- Closes the filling hole of a rowing machine's clear plastic water tank. The user pulls it by hand to add or drain water.
- Hole: 30 mm across at the tank's flat upper face, narrowing to 29.8 mm at the lower end of a neck 9.5 mm long. Below that the tank is open; the spokes of the paddle wheel pass 71 mm under the upper face.
- Splashed at every stroke. It must also stay shut and tight if the machine is tipped any way: at most 0.5 m of water, which is 3.5 N on the plug.
- Tap water, left in for months.
- Wet fingers must get it out; it must not drop through.
- 3,000 a year.

A plain rubber stopper that touches the whole neck either leaks or sticks. I let only two thin ribs touch.

The plug is EPDM, which stands water for years, pressed in one piece. Its skirt is 28.6 mm across, 0.7 mm clear of the hole all round. The ribs are 30.5 mm across. One seals halfway down the neck. The other sits just below the neck's lower end and catches about 0.35 mm under its edge, so 3.5 N of water cannot push the plug out, while a firm pull can.

The skirt is hollow, with a wall of about 2 mm, so the ribs can fold inward on the way through. It reaches 14 mm down, far above the spokes. A lid 38.6 mm across and 3 mm thick stops it dropping in.

On the lid stands a tab, 4 mm thick and 18 mm high, with an edge thickened to 7 mm that wet fingers can hold.

CAD program (FreeCAD, mm):

```python
"""Fill plug."""

import FreeCAD as App
import Part
from FreeCAD import Vector

TANK_H = 93
FILL_D = 30
FILL_SQUEEZE = 0.25
NECK_Z = 83.5

r, rib, neck = FILL_D / 2 - 0.7, FILL_D / 2 + FILL_SQUEEZE, NECK_Z - TANK_H
ribs = [corner for z in (neck - 0.3, neck / 2) for corner in ((r, z - 1.4), (rib, z - 0.2), (rib, z + 0.2), (r, z + 1.4))]
profile = [(0, 0), (r - 2.4, 0), (r - 2.2, -14), (r - 0.6, -14), *ribs, (r, 0), (r + 5, 0), (r + 4.9, 3), (0, 3)]
wire = Part.makePolygon([Vector(x, 0, z) for x, z in profile + profile[:1]])
plug = Part.Face(wire).revolve(Vector(0, 0, 0), Vector(0, 0, 1), 360)


def long_edges(shape, z):
    """The edges that run along X at height z."""
    return [e for e in shape.Edges if e.BoundBox.XLength > r and abs(e.CenterOfMass.z - z) < 0.01]


# a tab with a thick edge to pull on
profile = [(-2, 3), (2, 3), (2, 15), (3.5, 17), (3.5, 21), (-3.5, 21), (-3.5, 17), (-2, 15)]
wire = Part.makePolygon([Vector(-r, y, z) for y, z in profile + profile[:1]])
tab = Part.Face(wire).extrude(Vector(2 * r, 0, 0))
tab = tab.makeFillet(1, long_edges(tab, 17))
tab = tab.makeFillet(2, long_edges(tab, 21))

result = plug.fuse(tab).removeSplitter()
Part.show(result)
```
